This is the fixed housing round a welding robot's last joint, which turns the torch. Distances run forward from the wrist body's front face, which is 76 mm across with eight M3 threads, 6.5 mm deep, on a 64 mm circle. A gear ring of 50 mm diameter sits in the body and stands 2 mm out; this part must centre on it and hold it by six M3 screws from behind, on a 44 mm circle. A gear cup of 35.3 mm diameter turns inside as far as 20.5 mm, then a 29 mm washer to 23.5. A crossed roller bearing, 25 × 41 × 8 mm, follows from 23.5 to 31.5. An M44 × 1 ring, 5 mm thick, clamps its outer race from the front. The tool flange turns from 37 mm on. Keep within 80 mm diameter. Peak torque is 18 N m, with grease inside; 300 a year.

Gear ring, bearing and thread must share one axis, so bearing seat and thread are turned in one chucking, and the gear pilot in a second that is trued to the seat, from 6061-T6 bar.

At the back, a recess of 50 mm diameter and 2 mm depth fits over the gear ring. The ring's six M3 threads are 7 mm deep. A flange 76 mm across and 10 mm thick takes eight counterbored M3 screws; at 18 N m each passes 18 / (8 × 0.032) = 70 N.

Inside, a 38 mm bore clears the turning cup by 1.35 mm. It narrows to 36 mm to form the bearing's shoulder. The bearing seat is 7.8 mm deep for an 8 mm race, so the race stands 0.2 mm proud and the ring clamps it, not the housing. A relief 1.5 mm long lets the threading tool run out.

The front is 52 mm across, which leaves 4 mm of wall outside the thread, and ends at 36.5 mm, half a millimetre from the flange. A notch in its edge marks zero.

The part in OpenSCAD (millimetres):

```openscad
// Nose. z runs forward from the wrist's centre; the wrist body's front face is at z = 40.

$fn = 96;
eps = 0.01;

LIGHT_PRESS = 0.02;
LEAD_IN = 0.5;
NIP = 0.2;  // a clamped ring stands so far proud of its seat
MARK_D = 3;  // zero marks are half-round notches
MARK_L = 5;

// M3 screws
M = 3;
PITCH = 0.5;
TAP_DRILL = 2.5;
CLEARANCE = 3.4;
COUNTERBORE = 6;

BODY_FRONT = 40;
FLANGE_BEARING = [25, 41, 8];
SPLINE_X = 36;
SPLINE_D = 50;
SPLINE_W = 6;
SPLINE_PCD = 44;
CUP_L = 18.5;
CUP_ROOM = 38;
WASHER_T = 3;
SPLINE_SCREWS = 6;
FLANGE_BEARING_X = SPLINE_X + SPLINE_W + CUP_L + WASHER_T;
NOSE_R = 38;
NOSE_STEP = 50;
NOSE_D = 52;
NOSE_END = 76.5;
NOSE_PCD = 64;
NOSE_SCREWS = 8;
NOSE_GRIP = 6.5;
LOCK_THREAD = 44;
LOCK_RELIEF = 1.5;
NOSE_SHOULDER = 36;

FLANGE_SEAT = (FLANGE_BEARING[1] - LIGHT_PRESS / 2) / 2;
BEARING_FRONT = FLANGE_BEARING_X + FLANGE_BEARING[2];
SEAT_END = BEARING_FRONT - NIP;
LOCK_CLEAR = LOCK_THREAD / 2 + 0.3;
SPLINE_FRONT = SPLINE_X + SPLINE_W;
NOSE_PROFILE = [
    [SPLINE_D / 2, BODY_FRONT, 0.3],
    [NOSE_R, BODY_FRONT, 0.3],
    [NOSE_R, NOSE_STEP, 1],
    [NOSE_D / 2 + 1, NOSE_STEP],
    [NOSE_D / 2, NOSE_STEP + 1],
    [NOSE_D / 2, NOSE_END, 1],
    [LOCK_THREAD / 2, NOSE_END],
    [LOCK_THREAD / 2, SEAT_END + LOCK_RELIEF],
    [LOCK_CLEAR, SEAT_END + LOCK_RELIEF],
    [LOCK_CLEAR, SEAT_END],
    [FLANGE_SEAT, SEAT_END, 0.3],
    [FLANGE_SEAT, FLANGE_BEARING_X],
    [NOSE_SHOULDER / 2, FLANGE_BEARING_X],
    [NOSE_SHOULDER / 2, FLANGE_BEARING_X - 2],
    [CUP_ROOM / 2, FLANGE_BEARING_X - 3],
    [CUP_ROOM / 2, SPLINE_FRONT, LEAD_IN],
    [SPLINE_D / 2, SPLINE_FRONT]
];

function xy(p) = [p[0], p[1]];

// The point at a distance from p towards q.
function towards(p, q, distance) = p + (q - p) * distance / norm(q - p);

// A turned profile [r, z] or [r, z, chamfer] as plain points.
function cornered(profile) = let (n = len(profile)) [
    for (k = [0 : n - 1])
        let (p = profile[k])
        for (other = len(p) > 2 ? [profile[(k + n - 1) % n], profile[(k + 1) % n]] : [p])
            len(p) > 2 ? towards(xy(p), xy(other), p[2]) : xy(p)
];

// Revolves a profile about z.
module turned(profile) {
    rotate_extrude($fn = 240)
        polygon(cornered(profile));
}

// Places children on a bolt circle.
module circle_of(pcd, count, start = 0) {
    for (k = [0 : count - 1])
        rotate([0, 0, start + 360 * k / count])
            translate([pcd / 2, 0, 0])
                children();
}

module bore(d, depth) {
    translate([0, 0, -depth])
        cylinder(d = d, h = depth + eps);
}

// Threads of that depth, drilled three pitches deeper.
module tapped(depth) {
    bore(M, depth);
    bore(TAP_DRILL, depth + 3 * PITCH);
}

// A screw hole whose head bears at z = 0.
module counterbored(grip, above) {
    bore(CLEARANCE, grip + 1);
    cylinder(d = COUNTERBORE, h = above);
}

difference() {
    turned(NOSE_PROFILE);

    translate([0, 0, BODY_FRONT + NOSE_GRIP])
        circle_of(NOSE_PCD, NOSE_SCREWS, 22.5)
            counterbored(NOSE_GRIP, 5);

    translate([0, 0, SPLINE_FRONT])
        rotate([180, 0, 0])
            circle_of(SPLINE_PCD, SPLINE_SCREWS, 30)
                tapped(7);

    // A notch that runs down an edge from a face.
    translate([0, NOSE_D / 2, NOSE_END])
        bore(MARK_D, MARK_L);
}
```
